On the tail of a robot drive's rotor, something must carry a magnetic encoder ring and the bearing that steadies a thin tube inside the rotor. From the shoulder on the shaft, a 16 mm journal runs back 6.6 mm, its first 4 mm inside a fixed brake's 24 mm bore; the tube, 10 mm across there and turning slowly, goes on through a 10×15×4 mm ball bearing. The encoder ring is 44 mm outside, 30 mm inside and 2.5 mm thick, and its far face must stand at 13.6 mm, adjustable by a shim of 0.1 to 0.9 mm at the shoulder; a second ring, 29 mm across, starts at 12.1 mm, and fixed pillars stand 22.7 mm from the axis. It turns at 3,000 rpm, and six drives in each of 500 arms make 3,000 a year.

Runout of the ring would show as an angle error, so the shaft's bore, the bearing's seat and the ring's pilot should share one axis. I turn all three in one chucking, from 6061-T6.

With a middle shim of 0.5 mm, the hub starts 0.5 mm from the shoulder. The ring's back face is held within 0.05 mm of that end, so the shim has little to correct.

The bearing's 15 mm seat is smaller than the 16 mm shaft bore, so the bearing goes in from the shaft's side and stops at a small lip. The ring is bonded on a 30 mm pilot against a disc 1.5 mm thick. The disc is 44 mm across like the ring, and so clears the pillars by 0.7 mm. The hub ends at 11.7 mm, 0.4 mm short of the second ring.

Two M2 set screws, 90° apart in the 23 mm body, press it to one side of the journal and hold it. The body turns in the brake's bore with 0.5 mm to spare all round, and the screws sit just behind the brake, 5.1 mm from the shoulder.

The part in CadQuery (millimetres):

```python
"""Encoder hub. Screwed to the rotor shaft against the shim on its shoulder, it carries the rotor's encoder ring and the output tube's bearing.
z runs back along the shaft, with the shoulder at z = 8: take 8 off each z for its distance from the shoulder."""

import math
import cadquery as cq

FIT = 0.01
GLUE_GAP = 0.05
SHAFT_END = 16
TUBE_BEARING_OD = 15
TUBE_BEARING_WIDE = 4
BRAKE_HUB = (1, 8)
BOARD_PILLAR = 23
READER_HIGH = 1
READER_GAP = 0.4
SHIM_T = 0.5
RING_FACE = BOARD_PILLAR - READER_HIGH - READER_GAP
FAST_RING = 44
FAST_RING_BORE = 30
FAST_RING_T = 2.5
HUB_OD = 23
HUB_SCREW = 13.1
HUB_SCREW_TURNS = (90, 180)
TUBE_BEARING = 15.2


def polar(r, turn):
    return r * math.cos(math.radians(turn)), r * math.sin(math.radians(turn))


def turned(profile):
    """A ring or disc from its half section, given as (diameter, z)."""
    return cq.Workplane("XZ").polyline([(d / 2, z) for d, z in profile]).close().revolve(360, (0, 0, 0), (0, 1, 0))


def broken(profile):
    """A half section with its chamfers: a third number at a corner is the chamfer's leg."""
    out = []
    for k, (d, z, *leg) in enumerate(profile):
        for d1, z1, *_ in (profile[k - 1], profile[(k + 1) % len(profile)]) if leg else ():
            share = leg[0] / math.hypot((d1 - d) / 2, z1 - z)
            out.append((d + (d1 - d) * share, z + (z1 - z) * share))
        out += [] if leg else [(d, z)]
    return out


def encoder_hub_profile():
    start, face = BRAKE_HUB[1] + SHIM_T, RING_FACE - FAST_RING_T
    floor, seat, pilot = TUBE_BEARING + TUBE_BEARING_WIDE, TUBE_BEARING_OD - FIT, FAST_RING_BORE - GLUE_GAP
    lip, top = TUBE_BEARING_OD - 1.4, floor + 0.5
    return broken([(SHAFT_END, start, 0.3), (HUB_OD, start, 0.3), (HUB_OD, face - 1.5), (FAST_RING, face - 1.5), (FAST_RING, face, 0.2), (pilot, face), (pilot, top, 0.2),
                   (lip, top), (lip, floor), (seat, floor), (seat, TUBE_BEARING, 0.3), (SHAFT_END, TUBE_BEARING)])


def radial(r, turn, z):
    """A set screw's place: its z points away from the axis."""
    return cq.Plane(origin=(*polar(r, turn), z), xDir=(0, 0, 1), normal=(*polar(1, turn), 0))


profile = encoder_hub_profile()
piece = turned(profile)

for turn in HUB_SCREW_TURNS:
    hole = cq.Workplane(radial(HUB_OD / 2, turn, HUB_SCREW)).circle(2 / 2).extrude(-((HUB_OD - SHAFT_END) / 2 + 0.2))
    piece = piece.cut(hole)

result = piece
```
